The central body of a six-rotor drone joins the arms and legs and houses the electronics. Datum: its centre, at the height of the arm axes.

- Six arms, 60° apart: 30 mm square tubes with 10 mm corners, starting 82.3 mm out. Two vertical M5 bolts each, in 7 mm steel sleeves, at 98 and 121 mm.
- Each arm's lead and XT60 plug enter a closed central bay.
- Circuit board, 80 mm across: M3 at (±31, ±18), 12 mm down.
- Bay lid: M3 on the arm lines at 85 mm radius, 31.3 mm up. Canopy: M3 at 135 mm, 27 mm up; its rim sits 22 mm up.
- Four legs under a flat face 34 mm down: M4 at (±64.4, ±55), (±97.4, ±36) and (±97.4, ±74).
- Battery plug, 24 × 12 mm, passes the floor at (0, 18).
- Nose panel, under the floor: M3 at (±25, −107), round a 34 × 22 mm camera opening.
- Status lamp: shows through the rear rim at (0, 141.5), 20 mm wide and 3 mm high.
- Lift: 113 N per arm, 702 mm out. Landing: 245 N per leg.
- Outdoors. 5,000 a year.

Lift levers each arm against the hub: 113 N × 620 mm over a 62 mm seat is about 1.1 kN at the mouth. I mould the hub in 30% glass-filled nylon, which puts six seats, the bay and all bosses in one piece.

Closed sockets would need six slides. I leave the seats open below, so the mould opens straight and a separate cap can close each one. Only the 22 mm ways for the leads are drilled afterwards, in an indexing jig; an XT60 plug passes through them.

Outer walls and floor are 3 mm. A solid block round each arm would sink and void, so it is cored into cells with 1.6 mm ribs and about 3 mm of wall round the tube. The bolt sleeves have cored holes. Inside corners of the walls have 1.5 mm fillets, and a rib runs over each leg. A 28 mm hole in the floor passes the battery plug, whose diagonal is 27 mm. Screws go into metal inserts, since the lid and canopy come off for repairs.

The front and rear pockets between the arms have a row of drains each. The four over the legs are each split in two by their rib, and with closed floors all eight cells would hold whatever water gets past the canopy. So each cell has its own 6 mm drain, at (±85, ±27) and (±78, ±80), clear of the leg seats. The mould forms these holes too.

CAD program (build123d, mm):

```python
"""Hub."""

import math
from build123d import *

ARMS = 6
ARM_Z = 482
DRAFT, CORE_DRAFT, CAST_DRAFT = 1, 0.6, 3
INSERT_L = {3: 5, 4: 8}
HUB_QUARTER = [(144, 28), (115, 53), (99, 109), (43, 141.5)]
HUB_R = HUB_QUARTER[0][0]
HUB_TOP, HUB_KNEE, HUB_BOTTOM, HUB_BEVEL, HUB_WALL = 22, -22, -34, 11, 3
HUB_FLOOR = HUB_BOTTOM + HUB_WALL
HUB_FILLET, CELL_FILLET = HUB_WALL / 2, 1.2  # inside corners of the walls and of the rib grids
GATE_POCKET, GATE_SINK = 12, 0.8  # width and depth of the room for the vestige of the canopy's gate
BAY_R, BAY_WALL, BAY_TOP = 78, 2.4, 30
BED_W, BED_WALL, BED_TOP, RIB = 38, 2.8, 20, 1.6
SOCKET_FLOOR, SOCKET_WALL, CABLE_WAY = 81, 3, 22
ARM_BOLTS, ARM_BOSS = (98, 121), 13
LIMITER_D = 7
FOOT_Y = (28, 82)  # the bevel is filled in over each leg seat
CANOPY_SCREW_R, CANOPY_POST_TOP, BOSS = 135, 27, 8
CROSS_RIBS = (*ARM_BOLTS, sum(ARM_BOLTS) / 2, CANOPY_SCREW_R)
DRAINS, DRAIN_PITCH, DRAIN_Y, DRAIN = 7, 10, 134, (6, 6)
LEG_DRAINS = [(s * x, t * y) for x, y in ((85, 27), (78, 80)) for s in (1, -1) for t in (1, -1)]  # one on each side of the rib over each leg
LEG_DRAIN = 6
LEAD_AT, LEAD_HOLE = (0, 18), 28  # passes the main plug
NOSE_Y = -107
NOSE_WINDOW = (34, 22)
NOSE_SCREWS = 50
NOSE_HOLES = [(s * NOSE_SCREWS / 2, NOSE_Y) for s in (1, -1)]
LAMP_W, LAMP_H = 20, 3
LID_SCREW_R = 85
GASKET_GAP = 1.3
LID_Z = BAY_TOP + GASKET_GAP
POWER_Z = -12
POWER_HOLES = [(x, y) for x in (31, -31) for y in (18, -18)]
INNER_AF = 30
INNER_CORNER = 10
LEG_LEAN = 20
LEG_Y = 55
SKID_X = 252
PAD_D = 30
SKID_Z = PAD_D / 2
LEG_SPAN = (ARM_Z + HUB_BOTTOM - SKID_Z) / math.cos(math.radians(LEG_LEAN))
SEAT_SCREWS = [(-30, 0), (3, 19), (3, -19)]


def tan(angle):
    return math.tan(math.radians(angle))


SIDES = [Rot(0, 0, 0), Rot(0, 0, 180)]
LEG = [side * Pos(SKID_X, y, SKID_Z) * Rot(0, -LEG_LEAN, 0) for side in SIDES for y in (-LEG_Y, LEG_Y)]
SEAT = [leg * Pos(0, 0, LEG_SPAN) for leg in LEG]
SEAT_HOLES = [tuple((seat * Rot(0, LEG_LEAN, 0) * Pos(*p)).position)[:2] for seat in SEAT for p in SEAT_SCREWS]


def turned(profile, mode=Mode.ADD):
    """Revolves a profile of (radius, z) about Z."""
    with BuildSketch(Plane.XZ) as half:
        Polygon(*profile, align=None)
    revolve(half.sketch, Axis.Z, mode=mode)


def rounds(points, d, start, end, draft=0, mode=Mode.ADD, plane=Plane.XY):
    """Round bosses, d across at start and narrowing toward end."""
    narrow = d / 2 - abs(end - start) * tan(draft)
    axes = [Plane(plane.from_local_coords((x, y, start)), z_dir=plane.z_dir * (end - start)) for x, y in points]
    add([Solid.make_cone(d / 2, narrow, abs(end - start), axis) if draft else Solid.make_cylinder(d / 2, abs(end - start), axis) for axis in axes], mode=mode)


def holes(points, d, start, end, draft=0, plane=Plane.XY):
    rounds(points, d, start, end, draft, Mode.SUBTRACT, plane)


def drafted(sketch, start, end, draft=DRAFT, mode=Mode.ADD):
    """Extrudes a plan from one height to another, narrowing as it goes."""
    solids = [Solid.extrude_taper(face, (0, 0, abs(end - start)), draft) for face in sketch.faces()]
    add([Pos(0, 0, start) * (solid if end > start else solid.mirror(Plane.XY)) for solid in solids], mode=mode)


def inset(outline, by):
    """An anticlockwise outline with each side moved inward."""
    moved = []
    for before, here, after in zip(outline[-1:] + outline, outline, outline[1:] + outline[:1]):
        a, b = (Vector(p[1] - q[1], q[0] - p[0]).normalized() for p, q in ((before, here), (here, after)))
        moved.append(Vector(here) + (a + b) * (by / (1 + a.dot(b))))
    return moved


def faceted(outline, levels, plane=Plane.XY):
    """A flat-sided body through levels of (height, inset)."""
    with BuildPart() as body:
        for z, by in levels:
            with BuildSketch(plane.offset(z)):
                Polygon(*inset(outline, by), align=None)
        loft(ruled=True)
    return body.part


def inside_corners(faces):
    """The edges along which two of these faces meet in a notch."""
    normals = {}
    for face in faces:
        for edge in face.edges():
            normals.setdefault(edge, []).append(face.normal_at(edge @ 0.5))
    return ShapeList(edge for edge, pair in normals.items() if len(pair) == 2 and pair[0].cross(pair[1]).dot(edge % 0.5) < -0.2)


HUB_HALF = HUB_QUARTER + [(-x, y) for x, y in reversed(HUB_QUARTER)]
HUB_OUTLINE = HUB_HALF + [(-x, -y) for x, y in HUB_HALF]


def hub_body(wall=0):
    """The hub's outer shape, or the room that lies a wall inside it."""
    lean = (HUB_TOP - HUB_KNEE) * tan(DRAFT)
    with BuildPart() as body:
        with BuildSketch(Plane.XY.offset(HUB_BOTTOM - 1)):
            with GridLocations(0, sum(FOOT_Y), 1, 2):
                Rectangle(2 * (HUB_QUARTER[1][0] + 5 - wall), FOOT_Y[1] - FOOT_Y[0] - 2 * wall)
        extrude(amount=-HUB_BOTTOM, taper=-CAST_DRAFT)
        add(faceted(HUB_OUTLINE, [(HUB_BOTTOM + wall, lean + wall + 0.6), (HUB_KNEE + wall + 1, lean + wall + 0.3)]), mode=Mode.INTERSECT)
        add(faceted(HUB_OUTLINE, [(HUB_BOTTOM + wall, HUB_BEVEL + wall / 2), (HUB_KNEE + wall / 3, lean + wall), (HUB_TOP + wall, wall)]))
    return body.part


def arm_saddle():  # open below for a through-bolted cap, instead of a socket cored by a slanting slide
    half, flank = INNER_AF / 2, INNER_AF / 2 - INNER_CORNER
    foot = half + (flank - HUB_BOTTOM) * tan(CORE_DRAFT)
    with BuildPart() as saddle:
        with BuildSketch(Plane.YZ.offset(BAY_R)):
            RectangleRounded(INNER_AF, INNER_AF, INNER_CORNER)
            Polygon((half, flank), (-half, flank), (-foot, HUB_BOTTOM), (foot, HUB_BOTTOM), align=None)
        extrude(amount=HUB_R + 1 - BAY_R)
        split(bisect_by=Plane((SOCKET_FLOOR, 0, flank), z_dir=(1, 0, -tan(CORE_DRAFT))))
        fillet(saddle.faces().sort_by(Axis.X)[0].edges().sort_by(Axis.Z)[1:], CELL_FILLET)
    return saddle.part


def arm_bed():
    """The block round one arm saddle, with the posts of lid and canopy."""
    with BuildPart() as bed:
        with BuildSketch(Plane.XY.offset(HUB_BOTTOM)):
            Rectangle(HUB_R - 1, BED_W, align=(Align.MIN, Align.CENTER))
            Circle(BAY_R + 0.5, mode=Mode.SUBTRACT)
        extrude(amount=BED_TOP - HUB_BOTTOM, taper=CORE_DRAFT)
        split(bisect_by=Plane((HUB_R - HUB_BEVEL - 1, 0, HUB_BOTTOM), z_dir=(-1, 0, 1)))
        rounds([(LID_SCREW_R, 0)], BOSS, BED_TOP, LID_Z, DRAFT)
        rounds([(BAY_R + BAY_WALL + 0.2, 0)], 4, BED_TOP, BAY_TOP - 1, DRAFT)  # ties the post to the bay's wall
        rounds([(CANOPY_SCREW_R, 0)], BOSS, BED_TOP, CANOPY_POST_TOP, DRAFT)
    return bed.part


def rib_cells(start, width, face, posts=()):
    """The pockets of a rib grid and the cored holes of the arm bolts, from a face toward the wall round an inner tube."""
    with BuildSketch() as plan:
        with Locations((start, RIB / 2)):
            Rectangle(HUB_R - HUB_WALL - 1 - start, (width - RIB) / 2, align=Align.MIN)
        with Locations([(r, 0) for r in CROSS_RIBS]):
            Rectangle(RIB, BED_W, mode=Mode.SUBTRACT)
        with Locations([(r, 0) for r in ARM_BOLTS]):
            Circle(ARM_BOSS / 2, mode=Mode.SUBTRACT)
        for post in posts:
            add(post, mode=Mode.SUBTRACT)
    with BuildPart() as cells:
        drafted(plan.sketch, face, math.copysign(INNER_AF / 4, face), CORE_DRAFT)
        with BuildSketch(Plane.YZ):
            RectangleRounded(INNER_AF + 2 * SOCKET_WALL, INNER_AF + 2 * SOCKET_WALL, INNER_CORNER + SOCKET_WALL + 2)
        extrude(amount=HUB_R, mode=Mode.SUBTRACT)
        fillet(cells.edges() - cells.edges().filter_by_position(Axis.Z, face - 0.1, face + 0.1), CELL_FILLET)
        mirror(about=Plane.XZ)
        rounds([(r, 0) for r in ARM_BOLTS], LIMITER_D + 0.05, math.copysign(INNER_AF / 2, face), face, -CORE_DRAFT)
    return cells.part


def bed_cells():
    """The pockets over one arm saddle, and the holes in its posts."""
    with BuildSketch() as posts:
        with Locations((LID_SCREW_R - BOSS, 0), (CANOPY_SCREW_R + BOSS, 0)):
            SlotCenterToCenter(2 * BOSS, BOSS + 0.4)
    with BuildPart() as cells:
        add(rib_cells(SOCKET_FLOOR + 0.2, BED_W - 2 * BED_WALL, BED_TOP, posts.faces()))
        for r, top in ((LID_SCREW_R, LID_Z), (CANOPY_SCREW_R, CANOPY_POST_TOP)):
            rounds([(r, 0)], 4, top, top - INSERT_L[3])
            rounds([(r, 0)], 3.6, top - INSERT_L[3], INNER_AF / 2 + 1.2, CORE_DRAFT)
    return cells.part


def hub_tub():
    """Floor, outer wall, bay wall, ribs and arm beds, rounded wherever they meet inside."""
    spread = (BAY_TOP - HUB_FLOOR) * tan(CORE_DRAFT)
    bed = arm_bed()
    with BuildPart() as tub:
        with BuildSketch(Plane.XY.offset(HUB_BOTTOM)):  # a rib over each leg
            with Locations([Rot(0, 0, a) * Pos(BAY_R + 0.5, 0) for a in (30, 150, 210, 330)]):
                Rectangle(HUB_R - BAY_R, BED_WALL, align=(Align.MIN, Align.CENTER))
        extrude(amount=BED_TOP - HUB_BOTTOM, taper=CORE_DRAFT)
        add(hub_body(HUB_WALL / 2), mode=Mode.INTERSECT)
        add(hub_body() - hub_body(HUB_WALL))
        turned([(BAY_R - spread, HUB_FLOOR), (BAY_R + BAY_WALL + spread, HUB_FLOOR), (BAY_R + BAY_WALL, BAY_TOP), (BAY_R, BAY_TOP)])
        with PolarLocations(0, ARMS):
            add(bed)
        corners = inside_corners(tub.faces().filter_by(lambda face: face.normal_at().Z > 0))
        fillet(corners.filter_by_position(Axis.Z, HUB_BOTTOM, BED_TOP - 1), HUB_FILLET)
    return tub.part


def floor_boss(d, height):
    """A boss with a fillet round its foot."""
    r, foot = d / 2, d / 2 + HUB_FILLET + 0.2
    with BuildPart() as boss:
        turned([(0, -1), (foot, -1), (foot, 0), (r, 0), (r - height * tan(DRAFT), height), (0, height)])
        fillet(inside_corners(boss.faces()), HUB_FILLET)
    return boss.part


def hub_moulding():
    cells, saddle = bed_cells(), arm_saddle()
    with BuildPart() as hub:
        add(hub_tub())
        with BuildSketch(Plane.XY.offset(HUB_BOTTOM)):  # camera opening and the battery lead's hole
            with Locations((0, NOSE_Y)):
                RectangleRounded(*NOSE_WINDOW, 3)
            with Locations(LEAD_AT):
                Circle(LEAD_HOLE / 2)
        extrude(amount=HUB_WALL, mode=Mode.SUBTRACT)
        with Locations((0, HUB_QUARTER[-1][1], HUB_TOP)):
            Box(LAMP_W, 4 * HUB_WALL, 2 * LAMP_H, mode=Mode.SUBTRACT)
        add(rim_pocket(), mode=Mode.SUBTRACT)
        add([Pos(x, y, HUB_FLOOR) * floor_boss(BOSS, POWER_Z - HUB_FLOOR) for x, y in POWER_HOLES])
        holes(POWER_HOLES, 4, POWER_Z, POWER_Z - INSERT_L[3])
        holes(POWER_HOLES, 3.6, POWER_Z - INSERT_L[3], HUB_FLOOR, CORE_DRAFT)
        for points, d in ((SEAT_HOLES, 4), (NOSE_HOLES, 3)):
            add([Pos(x, y, HUB_FLOOR) * floor_boss(2 * d + 2.4, INSERT_L[d] + 2) for x, y in points])
            holes(points, d + 1, HUB_BOTTOM, HUB_BOTTOM + INSERT_L[d] + 2)
        add(hub_drains(), mode=Mode.SUBTRACT)
        with PolarLocations(0, ARMS):
            add(saddle, mode=Mode.SUBTRACT)
            add(cells, mode=Mode.SUBTRACT)
    return hub.part


def hub_drains():
    with BuildPart() as drains:
        with BuildSketch(Plane.XY.offset(HUB_BOTTOM)):
            with GridLocations(DRAIN_PITCH, 2 * DRAIN_Y, DRAINS, 2):
                Rectangle(*DRAIN)
        extrude(amount=HUB_KNEE - HUB_BOTTOM + 1, taper=CAST_DRAFT)
        rounds(LEG_DRAINS, LEG_DRAIN, HUB_BOTTOM, HUB_FLOOR + 1, CORE_DRAFT)
    return drains.part


def rim_pocket():
    """Room in the hub's rim under the canopy's gate, over the first arm."""
    with BuildPart() as pocket:
        with BuildSketch(Plane.XY.offset(HUB_TOP - GATE_SINK)):
            with Locations((HUB_R, 0)):
                Rectangle(3 * HUB_WALL, GATE_POCKET)
        extrude(amount=GATE_SINK, taper=-10)
    return pocket.part


with BuildPart() as hub:
    add(hub_moulding())
    for k in range(ARMS):
        holes([(0, 0)], CABLE_WAY, BAY_R - 3, SOCKET_FLOOR + 1, plane=Plane.YZ.rotated((0, 0, 360 / ARMS * k)))

result = hub.part
```
